- Two of these join the front frame of an articulated model loader to forks on the rear frame, one above the other.
- Datum: the steering axis; x forward, mm.
- Each is welded to a 3 thick upright plate whose rear face is at x 42.
- Each sits in a fork with 5.6 between the inner ends of its bushes. The rear frame's face is at x -10, and the joint swings 38° each way.
- The hinge pin is 5 across with a 4.7 waist at mid-height. It must turn with the tongue, and come out for service.
- A 6 wide key passage is needed at x 24.5, on the centre line, to a shaft's set screw.
- Loads at the pin: 160 N level, 45 N upright.
- Grit and rain splash. 10 a year.

A flat tongue suits a weldment: I cut it by laser from 5 mm mild steel, which leaves 0.6 mm of play between the bushes. Both outer edges are chamfered by 0.5 mm. The two pin holes are reamed in line after welding, so they share one axis.

A 20 mm tab enters a slot in the upright plate and sets the tongue for welding. There it is 44 mm wide, narrowing to 14 mm at the pin. The nose's rounded corners reach 8 mm from the axis, so they swing clear of the face at 10 mm.

The nose has flat sides, square to the drill for an M3 set screw. The screw bears on the pin's waist, locking it and keeping any burr below its running surface. At the 6 mm key hole, 45 N x 24.5 mm gives about 11 MPa.

CAD program (build123d, mm):

```python
"""Tongue. The steering axis, the brief's datum, stands at x = 6 here; the underside is z = 0."""

from math import radians, sin, tan
from build123d import *

CARDAN_HALF, YOKE_SCREW, KEY_HOLE = 15, 9.5, 6
HINGE_X = 6
HINGE_PIN = 5
TONGUE_T = 5
TONGUE_HALF = 7
TONGUE_CHAMFER = 0.5
PLATE_T = 3
BACK_X = 48
TONGUE_TAB = (-10, 10)
ADD = Mode.ADD
CUT = Mode.SUBTRACT
LEFT = (0, 1, 0)
UP = (0, 0, 1)


def outline(*corners):
    """A face through corners (u, v), or (u, v, radius) where the corner is rounded."""
    points, ends, edges = [Vector(*c[:2]) for c in corners], [], []
    for k, corner in enumerate(corners):
        here = points[k]
        back, on = (points[k - 1] - here).normalized(), (points[(k + 1) % len(points)] - here).normalized()
        radius, half = corner[2] if len(corner) > 2 else 0, radians(back.get_angle(on)) / 2
        run = radius / tan(half)
        ends.append((here + back * run, here + (back + on).normalized() * (radius / sin(half) - radius) if radius else None, here + on * run))
    for k, (start, middle, end) in enumerate(ends):
        if middle is not None:
            edges.append(Edge.make_three_point_arc(start, middle, end))
        if (ends[(k + 1) % len(ends)][0] - end).length > 1e-6:
            edges.append(Edge.make_line(end, ends[(k + 1) % len(ends)][0]))
    return Face(Wire(edges))


def rect(u0, u1, v0, v1, radius=0):
    return outline((u0, v0, radius), (u1, v0, radius), (u1, v1, radius), (u0, v1, radius))


def discs(centres, d):
    return [Face(Wire.make_circle(d / 2, Plane((u, v, 0)))) for u, v in centres]


def disc(d, u=0, v=0):
    return discs([(u, v)], d)


def pad(plane, way, sketch, start, end, mode):
    for_each = sketch if isinstance(sketch, list) else [sketch]
    extrude([Location(Vector(way) * start) * (plane * face) for face in for_each], amount=end - start, dir=way, mode=mode)


def plan(sketch, z0, z1, mode=ADD):
    """Extrudes a sketch drawn in (x, y)."""
    pad(Plane.XY, UP, sketch, z0, z1, mode)


def side(sketch, y0, y1, mode=ADD):
    """Extrudes a sketch drawn in (x, z)."""
    pad(Plane.XZ, LEFT, sketch, y0, y1, mode)


def flat_plate(sketch, thickness, holes=()):
    """A plate on z = 0, with holes given as lists of sketches."""
    with BuildPart() as part:
        plan(sketch, 0, thickness)
        for hole in holes:
            plan(hole, 0, thickness, CUT)
    return part.part


FRONT_CROSS = HINGE_X + CARDAN_HALF
YOKE_SCREW_X = FRONT_CROSS + YOKE_SCREW


def tongue_blank():
    key_hole = disc(KEY_HOLE, YOKE_SCREW_X, 0)  # way in for the key to the shaft's set screw
    half = [(BACK_X, 22), (HINGE_X + 5, TONGUE_HALF, 8), (HINGE_X - TONGUE_HALF, TONGUE_HALF, 4.5)]  # the nose has flats, square to the set screw's drill
    shape = outline(*half, *[(x, -y, *radius) for x, y, *radius in reversed(half)])
    return flat_plate([shape, rect(BACK_X, BACK_X + PLATE_T, *TONGUE_TAB)], TONGUE_T, [key_hole])


with BuildPart() as part:
    add(tongue_blank())
    chamfer([edge for face in part.faces().filter_by(Plane.XY) for edge in face.outer_wire().edges()], TONGUE_CHAMFER)
    plan(disc(HINGE_PIN, HINGE_X, 0), 0, TONGUE_T, CUT)
    side(disc(3, HINGE_X, TONGUE_T / 2), 0, 9, CUT)

result = part.part
```
